Sloping front legs keep a vehicle's sensor tower from nodding when it brakes. There are two, one on each side of the middle.

- The foot stands on the level top of a 40 mm wide tube, 524 mm above the road.
- From there the leg leans back 6 degrees from upright. A side plate that begins 1,376 mm above the road joins it to the tower; its head may reach up to 1,480 mm.
- Load along the leg: about 1 kN, push or pull.
- Cables pass beside it, so a slim section is wanted.
- The foot is near the bumper, where damp and salt collect. Nothing may stand inside.
- 800 a year.

As a long strut this leg is checked for buckling first. A 25 x 25 x 2 mm tube, 930 mm long and hinged at both ends, would buckle at about 36 kN, far above the 1 kN it sees. The slim section leaves room for the cables, and its flat side lies against the side plate. S355 box tube is sawn to length.

The lower end is mitred by 6 degrees, so it stands flat on its foot and the weld has an even gap all round. The upper end is square and open. A weld all round would close the foot, so dip coat and water drain through a notch in the lower end of the rear wall, 8 mm wide and 8 mm high, which the weld leaves open. An 8 mm hole with its middle about 11 mm above the foot wouldn't drain them all: its lower edge would lie nearly 7 mm above the foot, and salt water would stand below it.

The model, in CadQuery:

```python
"""Tower stay, drawn lying down: x runs up the leg from its middle, and y toward the vehicle's rear. Its lower end is mitred to stand on a level tube, and notched to drain."""

import math
import cadquery as cq

TUBE_WALL = 2
TUBE_R = 1
DRAIN_NOTCH = 8  # its width and its height
STUB = 25
STAY_LEAN = 6
STAY_LENGTH = 930


def tan(degrees):
    return math.tan(math.radians(degrees))


heel = STUB / 2 * tan(STAY_LEAN) - STAY_LENGTH / 2  # the lower end of the rear wall
toe = -STUB / 2 * tan(STAY_LEAN) - STAY_LENGTH / 2  # the lower end of the front wall

bore = (
    cq.Workplane("YZ")
    .placeSketch(
        cq.Sketch()
        .rect(STUB - 2 * TUBE_WALL, STUB - 2 * TUBE_WALL)
        .vertices()
        .fillet(TUBE_R)
    )
    .extrude(STAY_LENGTH / 2 + STUB, both=True)
)

# The drain notch, with a round top; the weld leaves it open
notch = (
    cq.Workplane("XZ", origin=(heel, STUB / 2, 0))
    .slot2D(2 * DRAIN_NOTCH, DRAIN_NOTCH)
    .extrude(TUBE_WALL + 1, both=True)
)

result = (
    cq.Workplane("XY")
    .polyline(
        [
            (toe, -STUB / 2),
            (STAY_LENGTH / 2, -STUB / 2),
            (STAY_LENGTH / 2, STUB / 2),
            (heel, STUB / 2),
        ]
    )
    .close()
    .extrude(STUB / 2, both=True)
    .edges("|X")
    .fillet(TUBE_R + TUBE_WALL)
    .cut(bore)
    .cut(notch)
)
```
